At each front corner of a cleaning robot a flat brush turns about an upright axis and throws dirt inward. Heights are from the floor, radii from the axis.

1. Shaft: 6 mm, with a flat 2.5 from its centre, pointing down. It ends 25 up and has an M3 thread in its end.
2. The robot's flank is 107 from the axis. The brush must sweep beyond it, along walls.
3. A fixed skid crosses the swept circle at radius 96.6 and further out, and comes down to 8.
4. A cliff sensor with an 8 mm square window looks down at radius 35. The brush may never cover the whole window.
5. 140 rpm; 0.2 N m running, 0.5 at a stall.
6. It hits table legs and door frames all day, and is a wearing part that is changed with a screwdriver.
7. 4,000 a year, plus spares.

Bristle tufts splay and fall out when they hit furniture all day. This brush is moulded in TPU, which bends and comes back, round a hard insert for the shaft.

Five arms droop from a hub 22 mm up to the floor. Halfway out each splits into three tines, 2.2 mm wide, which reach a radius of 114: 7 mm past the flank. The arms thin from 2.8 mm to about 2.2 mm, and at radius 96.6 their top is about 6.5 mm up, under the skid.

The arms are 4.2 mm wide where they pass the sensor, half of its window, so it always sees some floor. The hub's disc ends at radius 22, well inside it.

A D-shaped bore, 9 mm deep, takes the torque. Directly in TPU it would fail at a stall. The flat is 3.3 mm wide and only 0.5 mm deep, and half of it carries the load at a lever of 1.1 mm: 500 / 1.1 = 450 N on 1.66 x 9 = 15 mm², or 30 MPa. A TPU soft enough for the arms gives way under that, and the shaft slips round. So the bore and the floor under it are in an insert of PA6-GF30, which breaks only at about 110 MPa, even damp. The bore is 6.04 mm wide, with its flat 2.52 mm from the centre, to slide onto the shaft.

The insert is a hexagon 12 mm across its flats. Half of each side, 3.5 x 10 mm, hands the torque on to the TPU at a lever of 2.3 mm: 500 / 2.3 = 220 N on 6 x 35 = 210 mm², or 1 MPa. The TPU closes round a 16 mm collar at the insert's middle, so it can't be pulled off, and the 20 mm boss leaves 1.9 mm of TPU outside the collar.

The floor, 3 mm thick, is clamped against the shaft's end by one M3 screw, so a worn brush drops off. The mould's halves meet on a cone through the drooping arms, and no slide is needed. The insert has a small mould of its own, and is set on a pin in the brush's mould before each shot.

The model shows the TPU, with the room that the insert fills. The insert is a piece of its own, and its designer is asked for these sizes: 12 mm high, with the collar 2 mm thick, the bore and floor as above, and a 3.2 mm hole through the floor for the screw.

The model, in build123d:

```python
"""Side brush. TPU: a hub with five drooping arms, each ending in three tines that reach 7 past the shell. The arms are half as wide as the
cliff sensor's window over them. The hub closes round a PA6-GF30 insert for the shaft, a piece of its own. The brush's origin lies on the floor."""

from build123d import *

DRAFT = 1
SIDE_BRUSH_R = 115
SIDE_BRUSH_ARMS = 5
SIDE_HUB_Z = (22, 34)
INSERT_FLATS, INSERT_COLLAR = 12, (16, 2)  # the collar's diameter and thickness
ADD, CUT, KEEP = Mode.ADD, Mode.SUBTRACT, Mode.INTERSECT


def poly(points, r=0):
    """A closed outline. Its corners are rounded by r, or each by its own third number."""
    with BuildSketch() as sketch:
        Polygon(*[p[:2] for p in points], align=None)
        for p in points:
            if radius := (p[2] if len(p) > 2 else r):
                fillet(sketch.vertices().sort_by_distance((*p[:2], 0))[0], radius)
    return sketch.sketch.face()


def rect(x0, x1, y0, y1, r=0):
    with BuildSketch() as sketch:
        with Locations(((x0 + x1) / 2, (y0 + y1) / 2)):
            size = abs(x1 - x0), abs(y1 - y0)
            RectangleRounded(*size, r) if r else Rectangle(*size)
    return sketch.sketch.face()


def disc(d, at=(0, 0)):
    with BuildSketch() as sketch:
        with Locations(tuple(at[:2])):
            Circle(d / 2)
    return sketch.sketch.face()


def pad(sketch, z0, z1, draft=0, on=Plane.XY, mode=ADD):
    """Extrudes one sketch or several from height z0 to z1 over the plane; with draft it narrows on the way."""
    faces = [f if f.normal_at().Z > 0 else -f for s in (sketch if isinstance(sketch, list) else [sketch]) for f in s.faces()]
    solids = [extrude(face, abs(z1 - z0), taper=draft, mode=Mode.PRIVATE).solid() for face in faces]
    return add([on.location * Pos(0, 0, z0) * (solid if z1 > z0 else solid.mirror(Plane.XY)) for solid in solids], mode=mode)


def cut(sketch, z0, z1, draft=0, on=Plane.XY):
    return pad(sketch, z0, z1, draft, on, CUT)


def spun(profile, at=((0, 0),), on=Plane.XY, mode=ADD):
    """Revolves a profile of (radius, height) about the plane's normal, at each place."""
    with BuildPart() as one:
        revolve(Plane.XZ * poly(profile), Axis.Z)
    return add([on.location * Pos(*p[:2]) * one.part for p in at], mode=mode)


def hexagon(flats):
    with BuildSketch() as sketch:
        RegularPolygon(flats / 3 ** 0.5, 6)
    return sketch.sketch.face()


def insert_room():
    """Cuts the room that the insert fills: a hexagon that narrows from the collar at its middle to both ends."""
    (d, t), middle = INSERT_COLLAR, sum(SIDE_HUB_Z) / 2
    cut(disc(d), middle - t / 2, middle + t / 2)
    for end in SIDE_HUB_Z:
        cut(hexagon(INSERT_FLATS), middle, end, DRAFT)


hub, r, fork = SIDE_HUB_Z, SIDE_BRUSH_R, SIDE_BRUSH_R / 2
tines = [Pos(fork, 0) * Rot(0, 0, a) * rect(0, fork - 1, -1.1, 1.1, 0.9) for a in (-11, 0, 11)]
with BuildSketch() as star:
    add(disc(44))
    with PolarLocations(0, SIDE_BRUSH_ARMS):
        add([rect(18, fork, -2.1, 2.1), rect(fork - 2, fork + 17, -4.6, 4.6, 1), *tines])
with BuildPart() as brush:
    spun([(0, hub[0]), (20, hub[0]), (r - 1, 0), (r + 1, 0), (r + 1, 1.8), (20.5, hub[0] + 2.8), (0, hub[0] + 2.8)])
    pad(star.sketch, 0, hub[1], mode=KEEP)
    pad(disc(20), hub[0] + 1, hub[1], DRAFT)
    insert_room()

result = brush.part
```
